A ceramic pin keeps the two electrodes of a vacuum capacitor concentric, and this part holds the pin's foot and centres nine fixed electrode cups; 3,000 are needed a year. With height 0 at the floor of a 16 mm hole, 5.2 mm deep, in the fixed end plate, the cups' 16 mm holes lie from 5.2 to 7.9 mm, and the pin, 5.99 mm across at its foot, rises from 0 on the axis. The opposite electrode's guide comes down to 17.5 mm and touches the pin only above 21.5 mm, while its innermost cup, 24 mm inside, reaches down to 9.5 mm; up to 7.5 kV stands between the two sides, so at least 11.5 mm of pin must stay bare, and dust worn off the pin must not bridge it. Everything is joined at 800 °C and then lives in high vacuum.

The pin's grip has to end at 10 mm to leave 11.5 mm bare below the guide. The socket still rises to 11.5 mm, with a well 10 mm across and 1.5 mm deep round the pin. The well's rim shields the place where metal, ceramic and vacuum meet, and the well catches wear dust.

I turn it from oxygen-free copper, which gives off little gas. Copper shrinks more than alumina, so after brazing it squeezes the pin, and ceramic bears pressure well. Turning cuts bore and outside true to each other.

The outside is 15.98 mm, which leaves the cups 0.01 mm all round. The 6.02 mm bore leaves 0.015 mm round the pin for braze.

The top edge has a 1.2 mm radius and the surface is electropolished, because sharp points start sparks in vacuum. The nearest opposite cup is 4 mm away.

CAD program (build123d, mm):

```python
"""Pin socket."""

from build123d import *

CUP_R = 1.2
PIN_D = 6
STEM_D = 16
SOCKET_H = 11.5
STEM_FIT = STEM_D - 0.02  # it centres the cups
SOCKET_BORE = PIN_D + 0.02  # the pin's foot is 5.99 with its metallising and nickel
WELL_D = 10
SOCKET_WELL = 1.5
UP = (Align.CENTER, Align.CENTER, Align.MIN)
CUT = Mode.SUBTRACT


def rod(d, low, high, mode=Mode.ADD):
    """A round along z, at each current location of the part being built."""
    with Locations((0, 0, low)):
        Cylinder(d / 2, high - low, align=UP, mode=mode)


def bore(d, low, high):
    rod(d, low, high, CUT)


def rims(part, *circles):
    """The round edges with the given (diameter, height)."""
    return [e for e in part.edges().filter_by(GeomType.CIRCLE) for d, z in circles
            if abs(2 * e.radius - d) < 1e-3 and abs(e.arc_center.Z - z) < 1e-3]


with BuildPart() as p:
    rod(STEM_FIT, 0, SOCKET_H)
    fillet(rims(p, (STEM_FIT, SOCKET_H)), CUP_R)
    bore(SOCKET_BORE, 0, SOCKET_H)
    bore(WELL_D, SOCKET_H - SOCKET_WELL, SOCKET_H)

result = p.part
```
